- Turns an actuator's ball screw from a belt, at the speed of the motor: up to 3,000 rpm, 12 N m at peak, reversing all the time.
- Belt: AT5, 20 wide, 375 long, at 102.5 mm centres. The motor's pulley has 34 teeth.
- Datum: a shoulder on the screw. Behind it runs a plain 12 mm journal without a keyway.
- The belt's middle lies 13.5 mm behind the shoulder.
- The belt must not walk off sideways.
- Room: a 62 mm wide well; a bearing begins 30 mm behind the shoulder. The journal is open from behind during assembly.
- 360 a year, indoors.

Equal speeds mean 34 teeth here too. I saw and turn the pulley from 6061 toothed bar, so no teeth are cut, and anodise it.

With no keyway and a torque that keeps reversing, I clamp it with an expanding sleeve, 12 x 22 x 13, good for 30 N m against the 12 needed. Its 22 mm seat is 14 deep and opens to the rear, where a key can reach the sleeve's screws. Ahead of it a 12.05 mm bore centres the pulley on the journal.

The teeth are 22 wide for the 20 mm belt. Bar can't carry flanges of its own, so each end is turned down to 44.08 mm over 2.5 mm, for a pressed flange with a 44 mm bore. The whole is 27 long. It sits against the shoulder, puts the belt at 13.5 mm and stays 3 mm clear of the bearing.

The part in CadQuery (millimetres):

```python
"""Screw pulley. Its rear end is at z = 0, and the front end, against the screw's shoulder, at z = 27."""

import math
import cadquery as cq

EDGE = 0.5
TEETH = 34
GAP_W, GAP_DEEP, FLANK = 3.7, 1.1, 25
PULLEY_D = 52.9
PULLEY_W = 22
CHEEK_SEAT_D = 44
CHEEK_SEAT_L = 2.5
CLAMP_D, CLAMP_L = 22, 13
PULLEY_L = PULLEY_W + 2 * CHEEK_SEAT_L
SCREW_END_D = 12


def shaft(d, z0, z1, c0=EDGE, c1=EDGE):
    """One diameter of a turned profile, with its chamfers; a bore takes negative ones."""
    return [(d - 2 * c0, z0)] * bool(c0) + [(d, z0 + abs(c0)), (d, z1 - abs(c1))] + [(d - 2 * c1, z1)] * bool(c1)


def section(outside, inside):
    """The half section of a turned piece."""
    return cq.Workplane("XZ").polyline([(d / 2, z) for d, z in outside + inside[::-1]]).close()


SCREW_PULLEY = (shaft(CHEEK_SEAT_D + 0.08, 0, CHEEK_SEAT_L, 0.3, 0) + shaft(PULLEY_D, CHEEK_SEAT_L, PULLEY_L - CHEEK_SEAT_L, 0, 0)
                + shaft(CHEEK_SEAT_D + 0.08, PULLEY_L - CHEEK_SEAT_L, PULLEY_L, 0, 0.3),
                shaft(CLAMP_D, 0, CLAMP_L + 1, -EDGE, 0) + shaft(SCREW_END_D + 0.05, CLAMP_L + 1, PULLEY_L, 0, -EDGE))


def tooth_gaps():
    """The gaps of AT5 pulley bar."""
    over = 1  # the flanks run on past the tips of the teeth
    slope = math.tan(math.radians(FLANK))
    root = GAP_W / 2 - GAP_DEEP * slope
    mouth = GAP_W / 2 + over * slope
    gap = (
        cq.Workplane("XY")
        .polyline([(-GAP_DEEP, -root), (over, -mouth), (over, mouth), (-GAP_DEEP, root)])
        .close()
        .extrude(PULLEY_L)
        .edges("|Z and <X")
        .fillet(0.4)
    )
    return cq.Workplane("XY").polarArray(PULLEY_D / 2, 0, 360, TEETH).eachpoint(gap.val())


pulley = section(*SCREW_PULLEY).revolve(360, (0, 0), (0, 1)).cut(tooth_gaps())

result = pulley
```
